This part insulates a motor winding from the iron of its slot, on a 48 V supply. The stack is 32 mm long with nine teeth, 40° apart and 1.8 mm wide. Measured along a tooth from the axis, the slot runs from 6.55 mm at the tooth tips to 9.4 mm at the yoke, with R0.3 corners. The mouth between tips is 1.1 mm wide, and a 0.8 mm winding needle works through it. Copper starts 0.15 mm from the iron. At each end of the stack an insulator has a rebate 1.2 mm deep to take whatever stands out of the slot. The winding is varnished afterwards. Nine go in each motor, 13,500 a year.

Only 0.15 mm is free between iron and copper, so the liner is polyester film 0.125 mm thick. A moulded lining that thin and 34 mm long would be hard to fill. The film is cut flat by laser and creased hot over a form, which needs no die.

One strip follows the whole slot: both tooth flanks, the yoke, and the backs of the tooth tips. Its two lips stop at the edges of the mouth, so the tips are covered and the needle keeps the full 1.1 mm. The outer corners match the slot's R0.3.

The liner is 34 mm long and stands 1 mm out of both ends of the stack. Wire turning the corner then can't reach the iron's edge, and 0.2 mm of each rebate stays free for variation in stack length.

CAD program (build123d, mm):

```python
"""Slot liner. Creased polyester film."""

import math
from build123d import *

TEETH = 9
SHEET_T = 0.5
SHEETS = 64
STACK_L = SHEETS * SHEET_T  # baked to this length within 0.25, with a sheet more or less
TOOTH_W, SHOE_U, YOKE_U, SLOT_MOUTH, SLOT_R = 1.8, 6.55, 9.4, 1.1, 0.3  # _U: along a tooth, from the axis
LINER_T, LINER_PROUD = 0.125, 1  # the liner stands out of both ends of the stack, into a rebate of each insulator
LINER_L = STACK_L + 2 * LINER_PROUD
HALF_PITCH = math.radians(180 / TEETH)


def turned(x, y, degrees):
    """A point turned about the axis."""
    c, s = math.cos(math.radians(degrees)), math.sin(math.radians(degrees))
    return x * c - y * s, x * s + y * c


def rounded_outline(corners):
    """A sketch from (x, y) or (x, y, radius) corners."""
    with BuildSketch(mode=Mode.PRIVATE) as outline:
        Polygon(*[c[:2] for c in corners], align=None)
        for x, y, r in (c for c in corners if len(c) == 3):
            fillet(outline.vertices().sort_by_distance((x, y, 0))[0], r)
    return outline.sketch


def mirrored_slot(half):
    """Both flanks of a slot that lies along +X, from corners given along and across the tooth beside it."""
    lower = [(*turned(u, v, -180 / TEETH), *r) for u, v, *r in half]
    return lower + [(x, -y, *r) for x, y, *r in reversed(lower) if abs(y) > 1e-6]


def flank_v(u, gap):
    """Where the flank of a gap down the slot's middle lies across a tooth."""
    return u * math.tan(HALF_PITCH) - gap / 2 / math.cos(HALF_PITCH)


def liner_corners(inset=0.0):
    """A face of the slot liner, from lip to lip; the lips cover the shoes up to the mouth."""
    shoe, flank, yoke, r = SHOE_U + inset, TOOTH_W / 2 + inset, YOKE_U - inset, SLOT_R - inset
    return mirrored_slot([(shoe, flank_v(SHOE_U, SLOT_MOUTH)), (shoe, flank, r), (yoke, flank, r), (yoke, yoke * math.tan(HALF_PITCH), r)])


with BuildPart() as liner:
    with BuildSketch():
        add(rounded_outline(liner_corners() + liner_corners(LINER_T)[::-1]))
    extrude(amount=LINER_L)

result = liner.part
```
